Two small centrifugal pumps share one housing under a drone's spray tank. From the centre of the housing, x points forward, y left and z up. The inlet pipe, 22 mm outside, comes down into it and stops 14 mm above the centre. Each pump's motor can closes an end at y ±68; it has a 54 mm flange with four lugs, for 3.5 mm tapping screws on a 60 mm circle, and seals with a 42 × 2 mm O-ring in a 46 mm bore. The impellers are 36.4 mm across and start 51.9 mm from the centre. A hose of 8 mm bore, held by an ear clamp, leaves each pump forward. The drone stands with its front raised 11°, and the user must drain the housing by hand through an M12 plug. Pressure is about 1 bar, the liquid pesticide or fertiliser. Build 2,000 a year.

One moulding in glass-filled polypropylene replaces several joints that could leak, and it can be welded to an inlet pipe of the same plastic. Slides form the two pump rooms and the inlet; the spouts lie along the mould's draw.

Pressure hardly loads it: 1 bar on the 46 mm bore pushes each can off with 166 N, about 42 N a screw. The screws enter lugs with 3 mm pilot holes 13 mm deep. A second core hole between each pilot and the pump room avoids a thick lump that would sink.

Each O-ring lies in a 3 mm wide seat, behind a lead-in 2 mm long at 18° with rounded edges, so it slides in without being cut. The pump rooms are about 43 mm across and leave about 3.3 mm round the impeller.

The spouts point forward at y ±57. They are 9 mm at the tip, so the 8 mm hose stretches over them. Each pump room has a drain boss of its own, at y ±56 and z −16.5. Both reach back to x −32, for the rear is the lower end as the drone stands; their M12 threads are cut after moulding. Each hole opens at the bottom of its room and leaves only about 0.1 mm of liquid. A single drain in the middle would lie above the bottoms of the rooms and leave about 13 mm in each. Tipping is no cure, for nose up or down the liquid stays in the round rooms, and sideways it runs on toward the other pump. Each housing therefore takes two M12 plugs and two gaskets, and the drone's parts list must have both pairs.

The model, in FreeCAD:

```python
"""Pump tee."""

import math
import FreeCAD as App
import Part
from FreeCAD import Vector

BARB_D = 9
CASING = (48, 68)
CASING_D = 52
PUMP_SCREWS = 30
PUMP_OUTLET, INLET_TOP = (57, 15, 48), 26  # y, z and end of each spout; top of the tee's socket
SEAL_BORE, SEAL_GLAND, SEAL_LEAD, SEAL_LEAD_ANGLE = 46, 3, 2, 18  # the O-ring lies behind a lead-in to ISO 3601-2, and goes in greased
SEAL_SEAT = CASING[1] - SEAL_LEAD - SEAL_GLAND
DRAIN_D = 12
DRAIN_BOSS = 20
DRAIN_Y, DRAIN_Z = 56, -16.5  # each drain opens at the bottom of its pump room
DRAIN_END = 32
WALL_R, RIB_R, OUTER_R = 1.5, 1, 3
PITCH = {2.5: 0.45, 3: 0.5, 4: 0.7, 5: 0.8, 6: 1, 8: 1.25, 12: 1.75}
sin, cos, tan = (lambda a, f=f: f(math.radians(a)) for f in (math.sin, math.cos, math.tan))


def ring(radius, count, start=0):
    return [(radius * cos(start + 360 * k / count), radius * sin(start + 360 * k / count)) for k in range(count)]


def aim(origin, way):
    """The matrix that moves the origin here and turns z this way."""
    return App.Placement(Vector(*origin), App.Rotation(Vector(0, 0, 1), Vector(*way))).toMatrix()


def line(start, end):
    return Part.LineSegment(start, end).toShape()


def revolved(points):
    """A half section of (radius, height) points, revolved about z; a third number rounds that corner."""
    corners = [Vector(r, 0, z) for r, z, *_ in points]
    edges, last = [], corners[0]
    for before, point, corner, after in zip(corners, points[1:], corners[1:], corners[2:] + corners[:1]):
        if len(point) == 3:
            radius = point[2]
            back, on = (before - corner).normalize(), (after - corner).normalize()
            half = math.degrees(back.getAngle(on)) / 2
            start = corner + back * (radius / tan(half))
            end = corner + on * (radius / tan(half))
            middle = corner + (back + on).normalize() * (radius / sin(half) - radius)
            edges += [line(last, start), Part.Arc(start, middle, end).toShape()]
            last = end
        else:
            edges.append(line(last, corner))
            last = corner
    edges.append(line(last, corners[0]))
    return Part.Face(Part.Wire(edges)).revolve(Vector(0, 0, 0), Vector(0, 0, 1), 360)


def post(d, z0, z1, draft):
    """A round boss or pin that is d across at z0 and narrows by its draft toward z1."""
    high = abs(z1 - z0)
    return Part.makeCone(d / 2, d / 2 - high * tan(draft), high, Vector(0, 0, z0), Vector(0, 0, z1 - z0))


def tapped(d, depth):
    """A blind tapped hole down from z = 0: the thread, three pitches of core hole and the drill's point."""
    core, end = (d - PITCH[d]) / 2, depth + 3 * PITCH[d]
    return revolved([(0, 0), (d / 2, 0), (d / 2, -depth), (core, -depth), (core, -end), (0, -end - core / tan(59))])


INLET_D = 22
PUMP_SIDES = [aim((0, 0, 0), (0, side, 0)) for side in (1, -1)]  # z runs out along each pump
SPOUTS = [aim((0, side * PUMP_OUTLET[0], PUMP_OUTLET[1]), (1, 0, 0)) for side in (1, -1)]
DRAINS = [aim((-DRAIN_END, side * DRAIN_Y, DRAIN_Z), (-1, 0, 0)) for side in (1, -1)]


def tee_cores():
    """The wet rooms: bore and casing of each pump, the inlet, and the two spouts."""
    (near, far), r = CASING, SEAL_BORE / 2
    mouth = [(r, far - SEAL_LEAD, RIB_R), (r + SEAL_LEAD * tan(SEAL_LEAD_ANGLE), far, 0.2), (r + 1, far), (r + 1, far + 1)]
    pump = revolved([(0, 0), (10, 0), (10.5, near + 3, OUTER_R), (21.4, near + 3, WALL_R), (21.6, SEAL_SEAT), (r - 0.05, SEAL_SEAT), *mouth, (0, far + 1)])
    inlet = revolved([(0, 0), (8.3, 0), (8.5, INLET_TOP - 12), (INLET_D / 2 - 0.15, INLET_TOP - 12), (INLET_D / 2, INLET_TOP), (0, INLET_TOP)])
    spout = post(BARB_D - 2.4, PUMP_OUTLET[2], 6, 0.6)
    return [pump.transformed(side) for side in PUMP_SIDES] + [inlet] + [spout.transformed(side) for side in SPOUTS]


def tee_pins():
    """Pilot holes for the motor cans' screws, and a core hole between each and the pump room."""
    far = CASING[1]
    pins = []
    for r, d, deep in ((PUMP_SCREWS, 3, 13), (PUMP_SCREWS - 4, 2.4, 10.5)):
        for x, y in ring(r, 4):
            pin = post(d, far, far - deep, 0.6).translated(Vector(x, y, 0))
            pins += [pin.transformed(side) for side in PUMP_SIDES]
    return pins


def lug_outline(z, r):
    """The outline of a lug at this height, with its round end about the screw."""
    inner, outer = PUMP_SCREWS - 9, PUMP_SCREWS
    a, b, c, d = Vector(inner, -r, z), Vector(outer, -r, z), Vector(outer, r, z), Vector(inner, r, z)
    return Part.Wire([line(a, b), Part.Arc(b, Vector(outer + r, 0, z), c).toShape(), line(c, d), line(d, a)])


def pump_casing():
    """One arm of the tee along z, solid, with the lugs for the motor can's screws."""
    near, far = CASING
    deep = 13
    casing = revolved([(0, 0), (12.8, 0), (13.2, near, WALL_R), (CASING_D / 2 - 1.2, near + 0.4, OUTER_R), (CASING_D / 2 - 0.4, far), (0, far)])
    lug = Part.makeLoft([lug_outline(far, 4), lug_outline(far - deep, 4 - deep * tan(1))], True, True)
    lugs = [lug.rotated(Vector(0, 0, 0), Vector(0, 0, 1), 90 * k) for k in range(4)]
    casing = casing.fuse(lugs).removeSplitter()

    # where the lugs meet the round casing
    roots = []
    for edge in casing.Edges:
        at = edge.CenterOfMass
        if far - deep - 0.1 < at.z < far - 1 and math.hypot(at.x, at.y) < CASING_D / 2:
            roots.append(edge)
    return casing.makeFillet(WALL_R, roots)


def tee_moulding():
    (near, far), r = CASING, INLET_D / 2 + 2.7
    casing = pump_casing()
    arms = [casing.transformed(side) for side in PUMP_SIDES]
    socket = revolved([(0, -r), (r, -r, r - 0.5), (r, INLET_TOP), (0, INLET_TOP)])
    body = arms[0].fuse([arms[1], socket])

    # where the arms meet the inlet's socket
    in_middle = []
    for edge in body.Edges:
        at = edge.CenterOfMass
        if 1 < abs(at.y) < INLET_D and 1 < at.z < INLET_TOP - 1:
            in_middle.append(edge)
    body = body.makeFillet(WALL_R, in_middle)

    barb = post(BARB_D, PUMP_OUTLET[2], 0, -0.6)
    body = body.fuse([barb.transformed(side) for side in SPOUTS])

    # where the spouts leave the casings
    roots = []
    for edge in body.Edges:
        at = edge.CenterOfMass
        if BARB_D < at.x < CASING_D / 2 and at.z > BARB_D and near < abs(at.y) < far - 1:
            roots.append(edge)
    body = body.makeFillet(RIB_R, roots)

    boss = post(DRAIN_BOSS, 0, -DRAIN_END, -0.6)
    body = body.fuse([boss.transformed(drain) for drain in DRAINS])
    bore = post(DRAIN_D - 2, 0, -DRAIN_END, 0.6)
    return body.cut(tee_pins() + tee_cores() + [bore.transformed(drain) for drain in DRAINS])


thread = tapped(DRAIN_D, 13)
result = tee_moulding().cut([thread.transformed(drain) for drain in DRAINS])
Part.show(result)
```
